Patients of up to 180 kg lie, or sit, on a padded bed; this is the flat board under the pad. It rests on six steel cross tubes, 40 mm wide, at 80, 470 and 860 mm to each side of the bed's middle. Each tube has two M4 threads, 230 mm either side of the middle line. The room is 1,800 x 582 mm. A vibrating plate of 270 x 240 mm lies at the centre, its top 12 mm above the tubes and flush with the board; it needs 6 mm to move, and 6 mm rubber pads line the opening. Two tapes, 1,700 x 50 x 2 mm, hold the pad, 185 mm from the middle line. Allow for 80 boards a year.

Away from the window the board spans 350 mm between tubes. Someone of 1,800 N sitting on a 300 mm square patch bends it with 1,800 / 4 x (350 - 150) = 90 N m. In a strip 300 mm wide and 12 mm thick, less one tape's bed, that is about 14 MPa, which birch plywood carries with ample reserve, and it weighs far less than a steel sheet.

I rout it to 1,770 x 578 mm, so 2 mm stays free along each side. The centre window is 294 x 264 mm: 12 mm all round the vibrating plate, half for the rubber pads and half for movement.

Nothing may press through the pad. The tapes therefore lie in beds 2 mm deep, and the twelve screw holes are countersunk. All this is cut from the top face in one set-up.

The model, in CadQuery:

```python
"""Deck. The origin is the middle of its top face, 12 mm above the tubes; x runs along the bed."""

import cadquery as cq

CLEAR = {2.5: 2.9, 3: 3.4, 4: 4.5, 5: 5.5, 6: 6.6, 8: 9, 10: 11}
SINK = 0.25  # a countersunk head lies this far under its face
PLATE = 12  # steel plates under the inner cross tubes, which set where these lie
GIMBAL_END_X = 60
HANGER_X = GIMBAL_END_X + PLATE + 2
CROSS_X = (HANGER_X + PLATE / 2, 470, 860)  # middles of the cross tubes, to each side of the bed's middle
DECK_L = 1770
DECK_W = 578
DECK_T = 12
TAPE, TAPE_Y = (1700, 50, 2), 185  # hook-and-loop tape under the pad
DECK_SCREW_Y = 230
SHAKER = (270, 240)
SHAKER_GAP = 12


def rounded_plate(length, width, depth, r):
    """A plate with rounded corners, its top face at z = 0."""
    return cq.Workplane("XY").rect(length, width).extrude(-depth).edges("|Z").fillet(r)


def countersink(body, places, m):
    """Through holes for ISO 10642 screws."""
    return body.pushPoints(places).cskHole(CLEAR[m], 2 * (1.12 * m + SINK), 90)


def deck_screw_places():
    return [(s * x, t * DECK_SCREW_Y) for x in CROSS_X for s in (-1, 1) for t in (-1, 1)]


tape_bed = rounded_plate(TAPE[0] + 16, TAPE[1] + 2, TAPE[2], 7)

piece = rounded_plate(DECK_L, DECK_W, DECK_T, 14)
piece = piece.cut(rounded_plate(SHAKER[0] + 2 * SHAKER_GAP, SHAKER[1] + 2 * SHAKER_GAP, DECK_T, 14))
for s in (-1, 1):
    piece = piece.cut(tape_bed.translate((0, s * TAPE_Y, 0)))

result = countersink(piece, deck_screw_places(), 4)
```
